This is the conductor inside a MIG torch's bent neck. It brings 220 A at 35% duty, shielding gas and a wire liner 5 mm thick to the nozzle end.

Two straight legs meet at a knee point. The lower leg points straight down and ends 49 mm from the knee. The upper leg leans 42° from the vertical and ends 68 mm from it. Both ends take an M10 x 1 male thread, 10 mm long: the hose package above, the gas diffuser below. Rigid insulating tubes of 12.8 mm bore are pushed on from each end and glued; they cover the upper leg from 16 mm to its end and the lower from 27 mm to its end. The neighbourhood of the arc is hot, up to about 200 °C. 60 a year.

Current settles the material: copper. A tube 12.7 mm across slides into the 12.8 mm insulators with room for glue. Its 2.5 mm wall leaves a 7.7 mm bore, so the gas has 27 mm² round the liner.

Only the middle is bent, by 42° at a radius of 32 mm. The bend then ends 32 × tan 21° = 12.3 mm from the knee, before the insulator on the upper leg starts at 16 mm, and 2.5 times the diameter is a radius that a tube with this wall takes well.

Both ends are tapped M10 x 1, 12 mm deep. The first 3 mm are opened to 10.2 mm, so the mating parts seat on the end face, which passes the current. That is also the thinnest place, with a wall of 1.25 mm and 45 mm² of copper. At 220 A it carries 4.9 A/mm². Its temperature at full duty is still to be measured.

CAD program (FreeCAD, mm):

```python
"""Torch neck. The origin is the middle of the robot's tool flange, x points out of its face and z up; the knee lies at x = 98, z = -7."""

import math
import FreeCAD as App
import Part
from FreeCAD import Vector

TORCH_LEAN = 42
TORCH_KNEE = (98, -7)
NECK_BEND = 32
NECK_LENGTH = 68
EY, EZ = Vector(0, 1, 0), Vector(0, 0, 1)


def frame(at, axis):
    """The place whose z runs along axis."""
    return App.Placement(at, App.Rotation(EZ, axis))


TORCH_UP = App.Rotation(EY, -TORCH_LEAN).multVec(EZ)
KNEE = Vector(TORCH_KNEE[0], 0, TORCH_KNEE[1])
TUBE_D = 12.7
TUBE_WALL = 2.5
NECK_END = -56
NECK_TANGENT = NECK_BEND * math.tan(math.radians(TORCH_LEAN / 2))
NECK_START = KNEE + TORCH_UP * NECK_LENGTH
NECK_THREAD = 10
FINE = 1
NECK_TAPPED = 12
RUN_OUT = 2
NECK_ENDS = [(NECK_START, TORCH_UP), (Vector(KNEE.x, 0, NECK_END), -EZ)]  # the hose package's M10 x 1 nipple brings wire, gas and current to the first


def bent_rod(d, end, length):
    r = d / 2
    low = KNEE - EZ * NECK_TANGENT
    high = KNEE + TORCH_UP * NECK_TANGENT
    straight = Part.makeCylinder(r, length - NECK_TANGENT, high, TORCH_UP)
    disc = Part.Face(Part.Wire(Part.makeCircle(r, low, EZ)))
    bend = disc.revolve(low - Vector(NECK_BEND, 0, 0), -EY, TORCH_LEAN)
    drop = Part.makeCylinder(r, low.z - end, Vector(KNEE.x, 0, end))
    return straight.multiFuse([bend, drop]).removeSplitter()


def swan_neck(outer, inner, end, length=NECK_LENGTH):
    return bent_rod(outer, end, length).cut(bent_rod(inner, end, length))


core = (NECK_THREAD - FINE) / 2
steps = [(NECK_THREAD / 2 + 0.1, 0, RUN_OUT + 1), (NECK_THREAD / 2, RUN_OUT + 1, NECK_TAPPED), (core, NECK_TAPPED, NECK_TAPPED + 2)]
tip = Part.makeCone(0, core, 0.6 * core, Vector(0, 0, -NECK_TAPPED - 2 - 0.6 * core))
socket = tip.multiFuse([Part.makeCylinder(r, bottom - top, Vector(0, 0, -bottom)) for r, top, bottom in steps]).removeSplitter()

neck = swan_neck(TUBE_D, TUBE_D - 2 * TUBE_WALL, NECK_END)
for end in NECK_ENDS:
    neck = neck.cut(socket.transformed(frame(*end).toMatrix()))

result = neck.removeSplitter()
Part.show(result)
```
